Open gears sit behind each knuckle of a prosthetic hand, and the glove over them must not be caught. This part covers them and turns with the finger.

Measure from the knuckle axis, y to the back and z along the finger. The gear bracket is 10.8 mm wide, ends in a half-round at y = 19.4 and has its underside at z = −7.65. The gears below it reach back to y = 18.4, and the front one reaches down to z = −17.6 at y = 10. Above, the bracket widens to a deck with its underside at z = 2.5. A 2.5 mm spindle, 14 mm long, passes through bracket and guard.

When the finger is fully open, the guard's lower edge comes to rest on the knuckle's housing. That surface begins 3.2 mm from the axis and falls 42° towards the back. The drive can press there with 1.7 N m.

Keep within 16 mm of width, because the next finger is close. Sweat and grease are present. Five per hand: 1,500 a year.

1,500 identical shells a year justify a mould. Glass-filled nylon PA6 stands grease and knocks, and is stiff enough for the edge to act as a rest.

The shell is a half-round back between two sides, with walls of about 1.6 mm that thin to 1 mm in the floor. Its sides lean 0.6° so that core and cavity part from front to back. It is 15 mm wide outside and 11.7 mm inside at the axis, and clears the bracket by at least 0.3 mm a side along its length.

Two cheeks of 2.9 mm radius with 2.55 mm holes hang it on the spindle. Alone, that would let it turn. A shelf inside the back hooks under the bracket with 0.1 mm of play, so when the lower edge meets the housing the push goes into the bracket. It stops the guard from turning up only. With nothing against turning down, the shelf, 0.35 mm above the rear gear, would rub on the teeth after 1.1°. So the back has a rib inside, 0.4 mm high from z = −7 to −5: it fills the gap to the bracket, and turning down drives it forwards into the bracket. Even with 0.04 mm of play at the spindle and the rib moulded 0.05 mm short, the guard turns down only 0.09 / 7 = 0.013, or 0.7°. The shelf then drops 0.24 mm and stays 0.1 mm clear of the teeth.

The lower edge follows the 42° slope with a gap of 0.3 mm, so it comes to rest about 1.2° further open. Carried straight on, that edge would leave the front gear standing 3.5 mm out, and its turning teeth could catch the glove. So from y = 9.5 backwards, behind the housing, the sides run down, and the back curls in under both gears as a floor 1 mm thick. Its inner face is at z = −18.1 at the front edge and clears the teeth by 0.3 mm; they start 0.5 mm behind that edge. The floor is half-round across, like the back: square corners would strike the hand's back cover as the index or little finger closes. Seen from the side, the curl has a radius of 13.4 mm. That keeps the guard within 23.3 mm of the knuckle axis, clear of the back cover and of the thumb's carrier.

The model, in CadQuery:

```python
"""Knuckle guard."""

import math
import cadquery as cq


def polar(r, angle, centre=(0, 0)):
    return centre[0] + r * math.cos(math.radians(angle)), centre[1] + r * math.sin(math.radians(angle))


OFFSET = 14  # the centre of the half-round back, behind the knuckle axis
MODULE = 0.8
WHEEL_TEETH = 25
WORM_D = 6.4
HELIX = math.degrees(math.asin(MODULE / WORM_D))
LEAD = math.pi * MODULE / math.cos(math.radians(HELIX))
CENTRES = WHEEL_TEETH * LEAD / (2 * math.pi) + WORM_D / 2
BUSH_FLANGE = 0.6
MITRE_BACK = 5
THRUST_GAP = 0.03
BLOCK_W = 15
BRACKET_W = 10.8
GUARD_SLOPE = 42
CHEEK_R = 2.9
SPINDLE_D = 2.5
DECK = 3.2
DECK_T = 0.7
BRACKET_UNDER = MITRE_BACK + THRUST_GAP + BUSH_FLANGE - CENTRES
GUARD_TOP, GUARD_WALL, GUARD_CENTRE, GUARD_DRAFT = DECK - DECK_T - 0.1, 1.6, (8, -5.8), 0.6
GUARD_FLOOR, GUARD_DROP, GUARD_RIB = 1, 9.5, (-7, -5)  # the floor's thickness; the y where the sides run down behind the housing; the rib's foot and top


def guard_shape(half, flat, top, deeper=0.0):
    """A half-round back that curls in under both gears, between two sides with draft; deeper lowers the floor."""
    curl, lean = OFFSET - GUARD_CENTRE[0], 30 * math.tan(math.radians(GUARD_DRAFT))
    low = GUARD_CENTRE[1] - curl - half - deeper
    sides = (
        cq.Workplane("XY", origin=(0, 0, -25))
        .polyline([(-flat, -6), (flat, -6), (flat - lean, 24), (lean - flat, 24)])
        .close()
        .extrude(35)
    )
    return (
        cq.Workplane("YZ")
        .moveTo(-6, top)
        .lineTo(OFFSET + half, top)
        .lineTo(OFFSET + half, low + curl + half)
        .tangentArcPoint((GUARD_CENTRE[0], low), relative=False)
        .lineTo(-6, low)
        .close()
        .extrude(half + 0.3, both=True)
        .edges("(<X or >X) exc (<Y or >Z)")
        .fillet(half)
        .intersect(sides)
    )


def guard_side():
    """The lower edge follows the housing's slope, then drops behind the housing to below the floor."""
    start = polar(CHEEK_R, -90 - GUARD_SLOPE)
    corner = polar((GUARD_DROP - start[0]) / math.cos(math.radians(GUARD_SLOPE)), -GUARD_SLOPE, start)
    bend = math.tan(math.radians((90 - GUARD_SLOPE) / 2))  # from the corner to the ends of its 1 mm radius
    fall = math.atan2(0.25, 25)  # the top edge falls towards the back
    nose = polar(CHEEK_R, 90 - math.degrees(fall) + math.degrees(math.acos(GUARD_TOP * math.cos(fall) / CHEEK_R)))
    return (
        cq.Workplane("YZ")
        .moveTo(*nose)
        .threePointArc((-CHEEK_R, 0), start)
        .lineTo(*polar(-bend, -GUARD_SLOPE, corner))
        .tangentArcPoint((GUARD_DROP, corner[1] - bend), relative=False)
        .lineTo(GUARD_DROP, -20)
        .lineTo(25, -20)
        .lineTo(25, GUARD_TOP - 0.25)
        .close()
        .extrude(10, both=True)
    )


def guard_room():
    """The shelf at the back lies under the bracket, and keeps the guard from turning up on the spindle."""
    half = BLOCK_W / 2 - GUARD_WALL
    shelf = (
        cq.Workplane("YZ")
        .polyline([(OFFSET + 3.3, BRACKET_UNDER - 0.1), (25, BRACKET_UNDER), (25, BRACKET_UNDER - 1.5), (OFFSET + 3.3, BRACKET_UNDER - 1.3)])
        .close()
        .extrude(8, both=True)
    )
    return guard_shape(half - 0.1, half + 0.02, 5, GUARD_WALL - GUARD_FLOOR).cut(shelf)


def guard_rib():
    """Stands against the bracket's back, and keeps the guard from turning down on the spindle."""
    face, (foot, top) = OFFSET + BRACKET_W / 2, GUARD_RIB
    return cq.Workplane("XY", origin=(0, face, foot)).box(4, 1, top - foot, centered=(True, False, False))


def guard_outside():
    return guard_shape(BLOCK_W / 2 - 0.1, BLOCK_W / 2 + 0.05, 4)


def guard_moulding():
    return guard_outside().cut(guard_room()).union(guard_rib()).intersect(guard_side())


spindle_bore = cq.Workplane("YZ").circle((SPINDLE_D + 0.05) / 2).extrude(BLOCK_W / 2 + 0.1, both=True)

result = guard_moulding().cut(spindle_bore)
```
